A preloaded thin bearing carries a rotary table, and this part holds its outer ring in an aluminium housing. Heights are from the housing's shoulder on which the bearing stands.
- Bearing: 76.2 mm outside, 6.35 mm wide. Its preload must stay as bought from -35 to 80 °C. Only the outer ring, down to 72.6 mm diameter, may be touched.
- Housing: 83.4 mm bore, 7.05 mm deep. Fixings can come only from below, and none within 35 degrees either side of the air ports.
- Table overhead, turning: its underside is at 7.35 mm outside 75.4 mm diameter, and slopes down to 6.55 mm at 69 mm.
- Loads through the bearing: 2.2 kN sideways, 334 N of pull, 28 N m of tilt.
- The part must go in at one angle only, and offer a hole on a 79.4 mm circle, 45 degrees from the side opposite the ports, where a 2 mm pin through the table holds it at mid-swing.
- 1,500 a year.

Steel, because an aluminium seat would open by 0.05 mm at 80 °C and squeeze the bearing in the cold. C45 grows with the bearing and is easily turned from tube: pilot, seat and clamping face in one chucking, so they run true.

The pilot is 83.30 mm, for the sake of the cold: from 20 to -35 °C the housing's bore closes by 0.055 mm more than the ring. At 83.36 mm the play would be only 0.04 mm, so the housing would grip the ring and could squeeze the bearing through it. The play of 0.10 mm leaves 0.045 mm for tolerances.

The seat covers the bearing's width but for 0.2 mm. That gap stays open under the ring, so its lip presses on the bearing before the ring can touch the housing.

The table leaves little height for the lip. It is 0.8 mm thick at the root and follows the table's slope down to 0.45 mm at its edge.

Eight M2 threads enter from below on a 79.8 mm circle, in the middle of a 3.5 mm wall. They stand 40 degrees apart, with the missing ninth at the ports. At about 0.9 kN a screw they clamp with 7 kN. One 2.1 mm hole below takes a locating dowel; another on top takes the timing pin.

CAD program (CadQuery, mm):

```python
"""Lock ring. z = 0 is its underside, 0.2 mm above the housing's shoulder; +x points away from the air ports. The lip bears on the bearing's outer ring."""

import math
import cadquery as cq

HEIGHT = 33  # the housing's base to the table's top
RIM_T = 2.5
EDGE = 0.3  # broken edges and lead-ins
GAP = 0.2  # between what turns and what stands, and behind each clamp
SWING = 90
BEARING_OD = 76.2
BEARING_B = 6.35
BEARING_TOP = 29.5
BEARING_Z = BEARING_TOP - BEARING_B
OUTER_SHOULDER_D = 72.6
SEAT_D = BEARING_OD + 0.01
ACCESS_PCD = 79.4
MOUTH = 0.15  # chamfer round the threads and the upper outer edge
SHOULDER_T = HEIGHT - BEARING_TOP
ROOT_T, ROOT_D, RIM_D = SHOULDER_T - GAP, 69, 75.4  # the rim thickens in a cone towards its root
PILOT_D, PILOT_PLAY = 83.4, 0.1  # the body's bore for it, and the play, of which the cold takes 0.055
RING_Z = BEARING_Z + GAP
RING_SEAT = BEARING_TOP - RING_Z
RING_H = HEIGHT - RIM_T - GAP - RING_Z
RING_TIP = RING_H - (ROOT_T - RIM_T) * (RIM_D - OUTER_SHOULDER_D) / (RIM_D - ROOT_D)  # the lip follows the table's cone
RING_PCD, RING_SCREWS, RING_STEP = 79.8, 8, 40  # degrees from screw to screw; none stands at the air ports
RING_SCREW_D = 2
RING_CORE, RING_TAPPED, RING_DRILLED = 1.6, 4.8, 5.6
RING_HOLE_D, RING_HOLE_DEEP = 2.1, 3  # from below for the housing's 2 mm dowel, from above for the timing pin


def polar(r, degrees):
    return r * math.cos(math.radians(degrees)), r * math.sin(math.radians(degrees))


def point_of(d, angle=140):
    """The length of a drill's point."""
    return d / 2 / math.tan(math.radians(angle / 2))


def turned(*points):
    """A closed outline of (radius, z), revolved about z."""
    return cq.Workplane("XZ").polyline(points).close().revolve(360, (0, 0, 0), (0, 1, 0))


def hole(*steps, point=0, mouth=0):
    """What a stepped hole takes away, from z = 0 up. steps: (diameter, depth); point: the drill's angle; mouth: its chamfer."""
    (d, _), top = steps[0], mouth
    outline = [(0, 0), (d / 2 + mouth, 0)] if mouth else [(0, 0)]
    for d, depth in steps:
        outline += [(d / 2, top), (d / 2, depth)]
        top = depth
    return turned(*outline, (0, top + (point_of(d, point) if point else 0)))


RING_HOLES = [polar(RING_PCD / 2, RING_STEP * (k - (RING_SCREWS - 1) / 2)) for k in range(RING_SCREWS)]
RING_PIN, TIMING_HOLE = (RING_PCD / 2, 0), polar(ACCESS_PCD / 2, SWING / 2)

r, seat = (PILOT_D - PILOT_PLAY) / 2, SEAT_D / 2
ring = turned((seat + EDGE, 0), (r - EDGE, 0), (r, EDGE), (r, RING_H - MOUTH), (r - MOUTH, RING_H), (RIM_D / 2, RING_H),
              (OUTER_SHOULDER_D / 2, RING_TIP), (OUTER_SHOULDER_D / 2, RING_SEAT), (seat, RING_SEAT), (seat, EDGE))

screw_hole = hole((RING_SCREW_D, RING_TAPPED), (RING_CORE, RING_DRILLED), point=140, mouth=MOUTH)
for x, y in RING_HOLES:
    ring = ring.cut(screw_hole.translate((x, y, 0)))

pin_hole = hole((RING_HOLE_D, RING_HOLE_DEEP), point=140, mouth=EDGE)
ring = ring.cut(pin_hole.translate((*RING_PIN, 0)))

timing_hole = hole((RING_HOLE_D, RING_HOLE_DEEP), point=118).rotate((0, 0, 0), (1, 0, 0), 180)
ring = ring.cut(timing_hole.translate((*TIMING_HOLE, RING_H)))

result = ring
```
